Our tool changer turns about an upright axis and carries twelve tools of up to 3 kg. I need the disc between its hub and its tool forks, at 40 a year.

All positions are from the axis. Above is the hub: a face 78 in diameter, a centring spigot of 29.96 that is 8 long, and four M6 threads on a 62 circle at 45 degrees. Twelve forks, 8 thick, hang under the disc every 30 degrees; each has two screw holes 140 out along its middle line and 12 either side of it, for M5 screws 20 long from below. The tools hang at radius 200. A pin with an M6 thread in its foot stands on top at radius 110, on a line through one fork.

At the change point the spindle's nose comes in to radius 160, so nothing may pass 155. The disc indexes at 30 rpm and rides on a gantry that brakes hard.

The spindle's nose fixes the largest disc: at 300 in diameter it passes 10 clear. The fork screws then sit 9.5 inside the rim, which leaves 7 of metal beyond their threads.

Thickness comes from those screws. A 20 mm screw through an 8 mm fork leaves 12, so the disc is 12 thick with M5 threads right through, more than two diameters in aluminium. Bending is mild. Twelve tools act 161 outside the hub's edge, 57 N m in all; spread round that edge it makes about 10 MPa.

I choose 6061 because the disc moves with the gantry; at 2.25 kg it weighs a third of a steel one.

It is routed from precision plate, so the faces are flat as bought and all forks hang at one height. The 30 mm centre hole has a 0.5 lead-in for the spigot. Hub and pin screws pass through 6.6 mm holes from below.

The part in CadQuery (millimetres):

```python
"""Magazine disc."""

from math import cos, radians, sin
import cadquery as cq

POCKETS = 12
POCKET_R = 200
NOSE_D, NOSE_GAP = 80, 10
DISC_D = 2 * (POCKET_R - NOSE_GAP) - NOSE_D
DISC_T = 12
FORK_HOLES = (DISC_D / 2 - 10, 12)
HUB_PCD = 62
INDEX_R = 110
CLEAR = {3: 3.4, 4: 4.5, 5: 5.5, 6: 6.6, 8: 9, 10: 11, 12: 13.5}


def pm(size, middle=0):
    return (middle - size, middle + size)


def fork_holes():
    x = FORK_HOLES[0]
    angles = [radians(360 * k / POCKETS) for k in range(POCKETS)]
    return [(x * cos(a) - y * sin(a), x * sin(a) + y * cos(a)) for a in angles for y in pm(FORK_HOLES[1])]


disc = (
    cq.Workplane("XY")
    .circle(DISC_D / 2)
    .circle(30 / 2)
    .extrude(DISC_T)
    .faces(">Z")
    .edges(cq.selectors.RadiusNthSelector(0))
    .chamfer(0.5)
)

result = (
    disc.faces(">Z")
    .workplane(origin=(0, 0, DISC_T))
    .polarArray(HUB_PCD / 2, 45, 360, 4)
    .hole(CLEAR[6])
    .pushPoints([(0, INDEX_R)])
    .hole(CLEAR[6])
    .pushPoints(fork_holes())
    .hole(5)
)
```
